Under the deck of an underwater cleaning cart, each brush arm swings on a pair of hanging brackets. Design the bracket; 72 are needed a year. Datum: hinge axis, x toward the arm's tail, z up to the deck.

- Deck underside at z = 140, with a locating slot 40.4 x 12.4 centred at x = 45.
- Hinge pin 17.9 mm in diameter; each bracket takes 5.1 kN from it, directed away from the deck.
- A cross plate, 80 long, joins the pair. It is centred at x = 85 between z = 34 and 49, and pushes up with 3.7 kN a bracket.
- The arm's tail plate passes underneath from x = 45 to 125. Its top is at z = 0 when level, and it rises by up to 7°.
- A spring plate on the arm begins at x = -84.
- A stop pin with an M10 thread stands at x = -62, z = 0.
- Seawater, welded aluminium surroundings.

Since the neighbours are welded aluminium, I cut this from 12 mm 5052-H32 plate by laser and weld it to the deck. A 40 mm tab, 6 high, drops into the deck's slot and places the bracket without a jig.

The hinge load pulls away from the deck, so the metal below the 18 mm bore matters. The edge lies 22 mm below the axis and leaves 13 mm: 5.1 kN over 2 x 13 x 12 mm² is 16 MPa in shear.

Behind x = 22 the lower edge steps up to z = 28. The arm's tail rises 15 mm at x = 125, so it passes clear, and the cross plate still has full-height metal beside it. The front edge stops at x = -78, short of the spring plate.

A 130 x 50 slot lightens the middle and leaves 36 mm of plate at each end. The hinge bore and the M10 thread are finished in line after welding, when the pair can no longer shift.

CAD program (build123d, mm):

```python
"""Arm lug. Its origin is the hinge; x runs toward the arm's tail, y up to the deck (the brief's z), and z through the plate's thickness."""

from build123d import *

BUSH_BORE = 18
DECK_Z = 310
HINGE_Z = 170
ARM_TAIL = 85
ARM_T = 12
ARM_STOP_R = 62
STOP_PAD_W = 80
LUG_BACK, LUG_FRONT, LUG_BELOW, LUG_WINDOW = 22, 78, 22, (130, 50)
LUG_TAB_AT, LUG_TAB_L, LUG_TAB_H = 45, 40, 6  # a tab in a slot of the deck places each lug for welding
FOOT_H = 20
ADJUSTER_Z = HINGE_Z + FOOT_H
ADJUST = 8
NUT_Z = ADJUSTER_Z + ADJUST
HIGH = (Align.CENTER, Align.CENTER, Align.MAX)


def outline(points):
    """The face through corners (x, y) or (x, y, radius)."""
    face = Face(Wire.make_polygon([p[:2] for p in points]))
    for x, y, r in (p for p in points if len(p) == 3):
        face = face.fillet_2d(r, [face.vertices().sort_by_distance((x, y, 0))[0]])
    return face if face.normal_at().Z > 0 else -face


def drill(d, depth):
    """A hole that goes down from each of the current locations."""
    Cylinder(d / 2, depth, align=HIGH, mode=Mode.SUBTRACT)


top, ledge, end = DECK_Z - HINGE_Z, NUT_Z - HINGE_Z, ARM_TAIL + STOP_PAD_W / 2
with BuildPart() as lug:
    with BuildSketch():
        add(outline([(-LUG_FRONT, -LUG_BELOW, 15), (LUG_BACK, -LUG_BELOW, 15), (LUG_BACK, ledge, 15), (end, ledge, 4), (end, top), (-LUG_FRONT, top)]))
        with Locations((LUG_TAB_AT, top)):
            Rectangle(LUG_TAB_L, 2 * LUG_TAB_H)
        with Locations(((end - LUG_FRONT) / 2, top - LUG_WINDOW[1])):
            SlotOverall(*LUG_WINDOW, mode=Mode.SUBTRACT)
    extrude(amount=ARM_T)
    with Locations((0, 0, ARM_T)):
        drill(BUSH_BORE, ARM_T)
    with Locations((-ARM_STOP_R, 0, ARM_T)):
        drill(10, ARM_T)

result = lug.part
```
